- Locks a slide-in battery pack to a toy aircraft; two fingers squeeze it to let go.
- Datum: the pack's floor (z = 0, into the pack), its middle line, and the rear wall of the aircraft's two catch notches (x = 0, aft).
- Notches: 3.8 mm long, in sills whose inner faces are at y = ±15.6; the sills' tops are at z = -1.1 and the notches' floors at -3.
- Pack: slots in its 1 mm floor, from x = -3.8 to -0.1 and outward from y = ±12.5, let the catches through. Ribs inside y = ±14.1 start at x = 11.7 and back the springing parts. Stops hold a crosspiece between x = 26.7 and 28.4; the front one spans y = ±6.
- Cell: 25 mm wide, ends at x = 25.2; nothing may press on it.
- Side openings for the fingers: x = -0.9 to 8.7, up to z = 4.2. The pack's side is at y = ±17, and its floor's edge stops a squeeze after 5.5 degrees.
- Pull on the pack: 50 N aft. Many battery changes. 100,000 a year.

One U-shaped piece does the whole job: a bridge behind the cell, two spring arms, two finger tabs and two barbs.

It has to bend at every battery change, so I mould it in acetal. A squeeze turns each arm 5.5 degrees, or 0.096 rad. If all of that bent in the 3.4 mm between tab and backing rib, the 1.5 mm arm would strain by 0.096 × 0.75 / 3.4 = 2.1 %, which acetal takes repeatedly.

The barbs reach 0.7 mm behind the sills, and the squeeze draws them in by about 1.2 mm. Their sloped fronts cam them in as the pack is pushed home. A 50 N pull stretches the arms rather than buckling them, but they carry little of it: after 0.3 mm the front edges of the floor's slots meet the barbs and press them straight against the notches. The slots must stay that close, because the bridge alone would bend at 25 × 8.95 / 1.46 = 153 MPa, and acetal yields at about 65. Each barb bears on 1.7 x 0.7 mm at 21 MPa in its notch, and on 1 x 0.9 mm at 28 MPa in its slot.

The arms taper toward their tips, so they stay clear of the cell when squeezed. The tabs stand 2 mm proud of the pack and are grooved for grip; pockets keep their walls thin.

CAD program (CadQuery, mm):

```python
"""Battery latch. One spring with both tabs and both barbs.

Drawn about the aircraft's origin: the brief's datum lies at x = 24.3, z = 33.1, with the axes the same way round.
"""

import cadquery as cq

WALL = 1
Z_DECK = 30
Z_PACK = 32.1
Z_PACK_IN = Z_PACK + WALL
TAB_X, TAB_H, TAB_OUT = (23.8, 32.6), 3.9, 19
SILL_Y = 15.6
BARB_X = (20.8, 23.8)
BARB = 0.7
TIP_TAPER = (7.2, 0.7)
ARM_Y = 14.2
ARM_T = 1.5
LATCH_REAR = 52.6
TAB_WALL = 1.65


def block(xs, ys, zs):
    """A box between two values on each axis."""
    low = [min(v) for v in (xs, ys, zs)]
    size = [max(v) - min(v) for v in (xs, ys, zs)]
    return cq.Workplane("XY", origin=tuple(low)).box(*size, centered=False)


def tab_pocket():
    return block((TAB_X[0] + 1.1, TAB_X[1] - 1.1), (ARM_Y + ARM_T + 0.1, TAB_OUT - TAB_WALL), (Z_PACK_IN, Z_PACK_IN + TAB_H - 1.1))


out = ARM_Y + ARM_T
bridge = LATCH_REAR - ARM_T
half = [(BARB_X[0], ARM_Y + TIP_TAPER[1]), (BARB_X[0] + TIP_TAPER[0], ARM_Y), (bridge - 1.9, ARM_Y), (bridge, ARM_Y - 1.9), (bridge, 0), (LATCH_REAR, 0), (LATCH_REAR, out - 2.7), (LATCH_REAR - 2.7, out),
        (TAB_X[1], out), (TAB_X[1], TAB_OUT), (TAB_X[0], TAB_OUT), (TAB_X[0], out), (BARB_X[0], out)]

grooves = (
    cq.Workplane("XY", origin=(sum(TAB_X) / 2, TAB_OUT, Z_PACK))
    .rarray(1.05, 1, 7, 1)
    .polygon(4, 2 * 0.35)
    .extrude(WALL + TAB_H)
)

barb = (
    cq.Workplane("XY", origin=(0, 0, Z_PACK_IN))
    .polyline([(BARB_X[0], ARM_Y), (BARB_X[1], ARM_Y), (BARB_X[1], SILL_Y + BARB), (BARB_X[1] - 0.8, SILL_Y + BARB), (BARB_X[0], SILL_Y - 0.5)])
    .close()
    .extrude(Z_DECK + 0.3 - Z_PACK_IN)
)

latch = (
    cq.Workplane("XY", origin=(0, 0, Z_PACK_IN))
    .polyline(half)
    .close()
    .extrude(TAB_H)
    .union(block(TAB_X, (TAB_OUT - TAB_WALL, TAB_OUT), (Z_PACK + 0.2, Z_PACK_IN)))
    .cut(grooves)
    .cut(tab_pocket())
    .union(barb)
    .mirror("XZ", (0, 0, 0), union=True)
)

result = latch
```
